- Joins a robot's wrist to its forearm and holds the reducer that rolls the wrist.
- Datum: the roll axis and the forearm's end face, 186 mm across.
- Forearm: ten M6 threads on a 173 mm circle, at 0°, ±17° and ±34° from top and from bottom; a 6 mm dowel on the same circle, at the right as one looks forward, standing out 10 mm; a 160 mm bore with a 0.8 mm lead-in.
- Reducer: case 160 mm across and 52 mm long, tapered over its rear 3 mm, which must stand 4 mm into the forearm's bore. Ten M8 screws on a 144 mm circle pass through it from behind. Its output, 122 mm across, turns and ends 67 mm ahead of the datum face.
- The wrist turns right in front of that output face: first a neck 156 mm across, then, from about 10 mm on, a fork that reaches out past the forearm's 186 mm at both sides. Screws and key have their way above and below it.
- Loads: 750 Nm peak about the axis, about 600 Nm of bending.
- The wrist must come off from outside. Spatter, dust; 400 a year.

This is a ring with everything on one axis, so I turn it from 6061-T6 bar, drill it and paint it. It is 186 mm across, flush with the forearm, and 66 mm long, which leaves 1 mm to the turning wrist.

A bore of 160.02 mm, 48 mm deep, takes the reducer's case. The remaining 4 mm of the case is to centre the whole wrist in the forearm, but the case's taper and the bore's 0.8 mm lead-in leave only about 0.2 mm of full diameter to bear. I therefore ask the forearm's designer to bring that lead-in down to 0.2 mm, so that 0.8 mm bears; the case's own taper still guides it in. The housing is the same either way. In front, an 18 mm floor with a 124 mm opening carries the ten M8 threads and lets the output through.

The wall is 13 mm thick, and the ten long 6.6 mm holes run down its middle with 3.2 mm on either side. They are drilled from both ends. The screws go in from the front, so the wrist comes off without opening the forearm. Their heads, 10 mm across and 6 mm high, clear the turning neck by 3.5 mm and the fork by about 5 mm. At about 13 kN each and a friction of 0.15, they hold 10 × 13 × 0.15 × 0.0865 = 1.7 kNm against the 750 Nm peak.

CAD program (CadQuery, mm):

```python
"""A4 housing. z runs forward along the roll axis from the back of the reducer's case, so the forearm's end face lies at z = 4; x points up."""

import math
import cadquery as cq

CLEAR = {3: 3.4, 4: 4.5, 5: 5.5, 6: 6.6, 8: 9, 10: 11, 12: 13.5, 16: 17.5, 20: 22}
EDGE = 0.5  # chamfer on turned edges
MILLED = 0.02
REAMING = 0.2  # left by the drill


def polar(r, degrees):
    return r * math.cos(math.radians(degrees)), r * math.sin(math.radians(degrees))


def ring(d, count, start=0):
    return [polar(d / 2, start + 360 * k / count) for k in range(count)]


FOREARM_LENGTH = 820
SMALL_DOWEL = (6, 20)
A4_GEAR_D = 160
A4_GEAR_CIRCLE = 144
A4_GEAR_BOLTS = 10
A4_GEAR_BOLT = 8
A4_GEAR_CASE = 52
A4_GEAR_OUT = 71
A4_GEAR_HUB = 122
A4_CASE_X = 396
NOSE_X = -428
NOSE_D = 186
WRIST_CIRCLE = 173  # the wrist's screws stand above and below the fork, where a key reaches them
NOSE_TAPS = [polar(WRIST_CIRCLE / 2, a + 17 * k) for a in (0, 180) for k in range(-2, 3)]

START = A4_CASE_X - FOREARM_LENGTH - NOSE_X
END = A4_GEAR_OUT - 1
OUTSIDE_R = NOSE_D / 2
CASE_R = (A4_GEAR_D + MILLED) / 2
HUB_R = (A4_GEAR_HUB + 2) / 2

# The half section of the turned piece
housing = (
    cq.Workplane("XZ")
    .polyline([
        (OUTSIDE_R - EDGE, START),
        (OUTSIDE_R, START + EDGE),
        (OUTSIDE_R, END - EDGE),
        (OUTSIDE_R - EDGE, END),
        (HUB_R + EDGE, END),
        (HUB_R, END - EDGE),
        (HUB_R, A4_GEAR_CASE + EDGE),
        (HUB_R + EDGE, A4_GEAR_CASE),
        (CASE_R, A4_GEAR_CASE),
        (CASE_R, START + EDGE),
        (CASE_R + EDGE, START),
    ])
    .close()
    .revolve(360, (0, 0), (0, 1))
)

# Clearance holes for the wrist's screws, and the reducer's tapped holes
housing = (
    housing
    .faces(">Z").workplane(origin=(0, 0, 0))
    .pushPoints(NOSE_TAPS)
    .hole(CLEAR[6])
    .faces(">Z").workplane(origin=(0, 0, 0))
    .pushPoints(ring(A4_GEAR_CIRCLE, A4_GEAR_BOLTS))
    .hole(A4_GEAR_BOLT)
)

# Reamed blind hole for the dowel, with the drill's point
dowel_d = SMALL_DOWEL[0] + MILLED
dowel_depth = SMALL_DOWEL[1] / 2 + 1
drill_r = round(dowel_d - REAMING, 1) / 2
dowel_hole = (
    cq.Workplane("XZ", origin=(0, WRIST_CIRCLE / 2, START))
    .polyline([
        (0, 0),
        (dowel_d / 2, 0),
        (dowel_d / 2, dowel_depth),
        (drill_r, dowel_depth),
        (drill_r, dowel_depth + 1),
        (0, dowel_depth + 1 + drill_r * math.tan(math.radians(20))),
    ])
    .close()
    .revolve(360, (0, 0), (0, 1))
)

result = housing.cut(dowel_hole)
```
